A hand-operated diaphragm valve for dry nitrogen, argon, chlorine and hydrogen bromide needs a seat ring round its inlet, on which a metal foil closes to a helium leakage of at most 1e-9 atm cc/s, for 5,000 cycles from vacuum to 10 bar, at -10 to 80 °C and with bakes at 120 °C while open. The ring sits in a steel pocket 8.6 mm across with a central 4.6 mm gas passage; measured from the floor, the wall is solid up to 0.7 mm, and then up to 1.8 mm a 0.4 mm thick rim that can be bent inward by 0.2 mm from 1.2 mm upward. When shut, a sprung button with a convex face of 50 mm radius presses the foil down with up to 500 N, the foil's underside then lying 2.2 mm above the floor on the axis, and 0.55 mm higher when open; 6,000 are needed a year.

The seat must yield enough to seal against a metal foil, yet survive chlorine and a 120 °C bake. PCTFE does both, and creeps less than PTFE. It is turned from rod, with face, shoulder and bore cut in one chucking.

The sealing face runs from 5.6 to 7.8 mm across, which is 23 mm², so 500 N gives at most 500/23 = 22 MPa. It rises 0.07 mm towards its outer edge, following the button's curve; on a flat face the foil would touch first at the inner edge. It stands 0.03 mm proud of the foil's shut position, to be squeezed.

The outside is straight to 1.2 mm, then tapers from 8.6 to 7.8 mm. The pocket's rim is staked over this taper, so no extra fastener sits in the gas. 

The bore matches the 4.6 mm passage, then flares to 5.6 mm, which gives the gas a longer edge to cross.

CAD program (CadQuery, mm):

```python
"""Seat."""

import cadquery as cq

BORE = 4.6
LEDGE_Z = 25.2
BUTTON_R = 50
SEAT_MOUTH, SEAT_D, SEAT_FACE_D, SEAT_LEAD_IN = 5.6, 8.6, 7.8, 0.15
SEAT_Z = 23
SEAT_SHOULDER = 1.2
SEAT_SQUEEZE = 0.03
SEAT_INNER_H, SEAT_H = (LEDGE_Z - SEAT_Z + SEAT_SQUEEZE + d**2 / (8 * BUTTON_R) for d in (SEAT_MOUTH, SEAT_FACE_D))


def section(*points):
    """Half section of a round piece, from (diameter, z) corners."""
    return cq.Workplane("XZ").polyline([(d / 2, z) for d, z in points]).close()


seat = section(
    (BORE, 0), (SEAT_D - 2 * SEAT_LEAD_IN, 0), (SEAT_D, SEAT_LEAD_IN), (SEAT_D, SEAT_SHOULDER),
    (SEAT_FACE_D, SEAT_H), (SEAT_MOUTH, SEAT_INNER_H), (BORE, SEAT_SHOULDER),
).revolve(360, (0, 0, 0), (0, 1, 0))

result = seat
```
